Each of three cases on a toy forklift's tail holds two AA cells (up to 14.5 x 50.5 mm) side by side, and this is its lower half; 60,000 a year. From the middle of the front edge at the lid's seam, the deck lies 8 mm down, with 3.7 mm holes on a 6 mm grid that has one 13.5 mm back and 6 mm to the side; the next case's middle is 36 mm away. The lid, 68 x 33 mm and 10 mm high with 1.4 mm walls, is open at the front, has a window 8.4 x 1.9 mm in its rear wall, centred 2.8 mm up, and brings an M2 screw 4.8 mm back that reaches 4.4 mm down and whose nut must not get lost. Steel contacts 0.5 mm thick stand at both ends of the cells, one 22.4 mm wide behind and two in front, each reaching from 0.7 to 11.2 mm off the middle; each cell's spring presses with 6 N, a cell's plus pip may stand out only 1 mm, and two leads leave at the front.

The cells and their springs take up most of the 68 mm length. A cross wall 8.4 mm from the front separates them from a small room for the nut and the leads.

Contacts drop into slots 0.6 mm wide at both ends. The slots' lips stand at most 0.9 mm in front of a contact, so even a 1 mm pip touches. The walls behind take the springs' 12 N. These press 7.6 mm over the floor: even a rear wall held by its foot alone, and no wider than its contact, would bear 12 x 7.6 x 6 / (22.4 x 1.4²) = 12 MPa, and ABS yields at about 40.

At the rear a nose 8 mm wide stands out by 1.3 mm and enters the lid's window, so one screw at the front is enough. Its nut is pressed into a pocket from below, which a cemented ring must close: the smallest M2 nut, 3.82 mm across flats, is loose in the pocket's 3.96 mm.

Eight pegs in two rows hold the tray on the deck, and at 33 mm wide it leaves 3 mm to the next case. ABS is moulded with 1.4 mm walls, parted at the seam, with a slide for the nose. Pegs aside, three places would be thicker in their plain form, and would sink: the rear wall below the seam, 2.8 mm, the ridge between the cells, 3.5 mm with the floor, and a square block round the nut, 2.8 mm at its corners. So the wall has a recess 1.4 mm deep from behind, by the nose's slide, under a rim on which the lid stands; the ridge has a groove 1.2 mm wide and 2.1 mm deep from below, and the nut lies in a round boss 8 mm across. The 2.8 mm that stay in front of the nut, and 2.7 mm behind it, can leave slight sink marks on the front wall and the cross wall, but the ring still holds the nut. The end walls rise into the lid and line it up; the front one has two notches for the leads.

CAD program (CadQuery, mm):

```python
"""Battery tray. Both end walls rise into the lid; the rear one has a nose, over which the lid is slid forward."""

from math import radians, tan
import cadquery as cq

PITCH = 6
THICK = 7  # of plates and bars
MARGIN = 4  # last hole to edge
HOLE = 3.7
PEG_LENGTH, LEAD_IN = 2.8, 0.3
PEG_PLAY = 0.25  # across, between a peg's core and its hole: room for the rows of two blocks to shrink unlike
PEG_CRUSH, PEG_GRIP, CRUSH_RIB = 0.03, 1.2, 0.3
DRAFT = 0.6
FACE = THICK / 2 / PITCH
EDGE = MARGIN / PITCH
STEP = FACE + EDGE  # from a plate's middle to the first holes of a block that stands on it
MAST_COLUMNS = 5
CROSS_X = MAST_COLUMNS - 1 + STEP
DECK_X = CROSS_X + STEP
MID_X = DECK_X + 12
RAIL_X = MID_X + 3
TAIL_X = RAIL_X + 6
SCREW_CLEAR = 2.4
CASE_LENGTH, CASE_WIDTH, TRAY_HEIGHT, LID_HEIGHT, CASE_WALL = 68, 33, 8, 10, 1.4
CASE_X = TAIL_X + 1.75
CASE_PEGS = [((TAIL_X + i - CASE_X) * PITCH, j * PITCH) for i in (4, 6, 8, 10) for j in (-1, 1)]
CASE_SCREW_X = 4.8
CASE_RING = (5.6, 3.2, 1.2)
NUT, NUT_THICK, NUT_TOP, NUT_GRIP = 4, 1.6, -1.2, 0.04  # ISO 4032 M2
HOOK_WIDTH, HOOK_Z, HOOK_REACH = 8, (2, 3.6), 1.3  # the tray's nose in the lid's rear wall
CELL_Y = 7.3
BULKHEAD = (8.4, 9.6)
CONTACT_THICK = 0.5
CONTACT_SPAN = (0.7, 11.2)
KEEPER, KEEPER_PLAY, KEEPER_LIP, KEEPER_LAP = 1.2, 0.05, 0.8, 1  # the slots that hold the contacts by their edges; IEC LR6's shortest pip, 1 mm, reaches past their lips
LINK_X = CASE_LENGTH - 2.9
LINK_WALL = LINK_X + 0.1  # the drafted wall behind the link plate, at the seam
LEAD_Y, LEAD_Z = 5, 5.2
SLOPE = tan(radians(DRAFT))


def turned(*profile):
    """A solid of revolution about Z, from (radius, z) corners."""
    return cq.Workplane("XZ").polyline(profile).close().revolve(360, (0, 0), (0, 1))


def rod(d, z0, z1, taper=0):
    """A round boss or core pin from z0 to z1, d across at z0; with taper 1 it narrows by the draft, with -1 it widens."""
    return turned((0, z0), (d / 2, z0), (d / 2 - taper * SLOPE * abs(z1 - z0), z1), (0, z1))


def stud(d, length):
    """A round stud along Z with draft and a lead-in; its root lies a little inside the face that it stands on."""
    tip = d / 2 - SLOPE * length
    return turned((0, -0.2), (d / 2, -0.2), (tip, length - LEAD_IN), (tip - LEAD_IN, length), (0, length))


def peg(hole=HOLE, length=PEG_LENGTH, crush=PEG_CRUSH, grip=PEG_GRIP, play=PEG_PLAY):
    """A stud for a hole of that size. It slips in freely, and its three ribs grip only over the last of the way."""
    crest, sunk = (hole + crush) / 2, hole / 2 - LEAD_IN
    rib = (
        cq.Workplane("XZ")
        .polyline([(sunk, -0.2), (crest, -0.2), (crest, grip), (sunk, grip + 1)])
        .close()
        .extrude(CRUSH_RIB / 2, both=True)
    )
    part = stud(hole - play, length)
    for turn in (90, 210, 330):
        part = part.union(rib.rotate((0, 0, 0), (0, 0, 1), turn))
    return part


def arch(height, inset, x0, x1):
    """Half of the case's body above the seam, less inset all round, from x0 to x1."""
    return (
        cq.Workplane("XY")
        .center((x0 + x1) / 2, 0)
        .rect(x1 - x0, CASE_WIDTH - 2 * inset)
        .extrude(height - inset, taper=DRAFT)
        .faces(">Z")
        .edges("|X")
        .fillet(height - inset - 0.8)
    )


TRAY_FLOOR, HOOK_ROOT = CASE_WALL - TRAY_HEIGHT, CASE_LENGTH - CASE_WALL - 0.15


def keepers():
    """The ribs beside the contacts' edges, each with a lip over the contact's face."""
    inner, outer = CONTACT_SPAN[0] - KEEPER_PLAY, CONTACT_SPAN[1] + KEEPER_PLAY
    slot = CONTACT_THICK + 2 * KEEPER_PLAY
    ribs = cq.Workplane("XY", origin=(0, 0, TRAY_FLOOR - 0.2))
    for wall, way in ((BULKHEAD[1], 1), (LINK_WALL, -1)):
        back, lip, face = wall - way * 0.4, wall + way * slot, wall + way * (slot + KEEPER_LIP)
        for s in (1, -1):
            corners = [
                (back, s * outer),
                (lip, s * outer),
                (lip, s * (outer - KEEPER_LAP)),
                (face, s * (outer - KEEPER_LAP)),
                (face, s * (outer + KEEPER)),
                (back, s * (outer + KEEPER)),
            ]
            ribs = ribs.polyline(corners[:: way * s]).close()
    back, lip, face = BULKHEAD[1] - 0.4, BULKHEAD[1] + slot, BULKHEAD[1] + slot + KEEPER_LIP
    ribs = ribs.polyline(
        [
            (back, -inner),
            (lip, -inner),
            (lip, -inner - KEEPER_LAP),
            (face, -inner - KEEPER_LAP),
            (face, inner + KEEPER_LAP),
            (lip, inner + KEEPER_LAP),
            (lip, inner),
            (back, inner),
        ]
    ).close()
    return ribs.extrude(-TRAY_FLOOR, taper=DRAFT).intersect(
        arch(TRAY_HEIGHT, CASE_WALL / 2, 0, CASE_LENGTH).mirror("XY")
    )


def nut_pocket():
    """From the tray's underside; the nut is pressed up to its roof, and a ring cemented under it shuts it in."""
    flat = (NUT - NUT_GRIP) / 2
    half_side = flat * tan(radians(30))
    return (
        cq.Workplane("XY", origin=(0, 0, NUT_TOP - NUT_THICK))
        .polyline(
            [
                (flat, -half_side),
                (flat, half_side),
                (0, 2 * half_side),
                (-flat, half_side),
                (-flat, -half_side),
                (0, -2 * half_side),
            ]
        )
        .close()
        .extrude(NUT_THICK)
        .union(rod(CASE_RING[0] + 0.05, NUT_TOP - NUT_THICK, -TRAY_HEIGHT, -1))
        .translate((CASE_SCREW_X, 0, 0))
    )


part = arch(TRAY_HEIGHT, 0, 0, CASE_LENGTH).mirror("XY")
for x0, x1 in ((CASE_WALL, BULKHEAD[0]), (BULKHEAD[1] - 0.1, LINK_WALL)):
    part = part.cut(arch(TRAY_HEIGHT, CASE_WALL, x0, x1).mirror("XY"))
for x0, x1 in ((0, CASE_WALL), (LINK_WALL, HOOK_ROOT)):
    part = part.union(arch(LID_HEIGHT, CASE_WALL + 0.15, x0, x1))

nose = (
    cq.Workplane("XY", origin=(HOOK_ROOT - 0.2, 0, HOOK_Z[0]))
    .box(HOOK_REACH + 0.2, HOOK_WIDTH, HOOK_Z[1] - HOOK_Z[0], centered=(False, True, False))
    .faces(">X")
    .edges("|Y")
    .chamfer(LEAD_IN)
)
part = part.union(nose)

# the recess in the rear wall, by the nose's slide; a rim stays under the lid
rear = cq.Workplane("YZ", origin=(CASE_LENGTH, 0, 0))
outline = (
    cq.Sketch()
    .rect(CASE_WIDTH - 2 * CASE_WALL, 2 * (TRAY_HEIGHT - CASE_WALL))
    .vertices()
    .fillet(TRAY_HEIGHT - CASE_WALL - 0.8)
)
below_rim = rear.center(0, -CASE_WALL - TRAY_HEIGHT).rect(CASE_WIDTH, 2 * TRAY_HEIGHT).extrude(-CASE_WALL, taper=DRAFT)
recess = (
    cq.Workplane("YZ", origin=(CASE_LENGTH, 0, 0))
    .placeSketch(outline)
    .extrude(-CASE_WALL, taper=DRAFT)
    .intersect(below_rim)
)
part = part.cut(recess)

part = part.union(
    cq.Workplane("XY")
    .pushPoints([(sum(BULKHEAD) / 2, s * CELL_Y) for s in (1, -1)])
    .rect(BULKHEAD[1] - BULKHEAD[0], 2 * (CONTACT_SPAN[1] - CELL_Y))
    .extrude(3, taper=DRAFT)
)
part = part.union(
    cq.Workplane("XY", origin=((BULKHEAD[1] + LINK_X) / 2, 0, TRAY_FLOOR - 0.2))
    .rect(LINK_X - BULKHEAD[1] - 6, 3.6)
    .extrude(2.3, taper=DRAFT)
)
# the groove under the ridge, which leaves it no thicker than the walls
part = part.cut(
    cq.Workplane("XY", origin=((BULKHEAD[1] + LINK_X) / 2, 0, -TRAY_HEIGHT))
    .rect(LINK_X - BULKHEAD[1] - 8.4, 1.2)
    .extrude(2.1, taper=DRAFT)
)
part = part.union(keepers())

part = part.union(rod(CASE_RING[0] + 2.4, 0, TRAY_FLOOR - 0.2, -1).translate((CASE_SCREW_X, 0, 0)))
part = part.cut(nut_pocket())
part = part.cut(rod(SCREW_CLEAR, 0, NUT_TOP).translate((CASE_SCREW_X, 0, 0)))

for y in (LEAD_Y, -LEAD_Y):
    part = part.cut(
        cq.Workplane("YZ")
        .polyline([(y - 0.8, LEAD_Z - 0.8), (y + 0.8, LEAD_Z - 0.8), (y + 0.9, LID_HEIGHT), (y - 0.9, LID_HEIGHT)])
        .close()
        .extrude(CASE_WALL)
    )

hanging_peg = peg().rotate((0, 0, 0), (1, 0, 0), 180)
for x, y in CASE_PEGS:
    part = part.union(hanging_peg.translate((x, y, -TRAY_HEIGHT)))

result = part
```
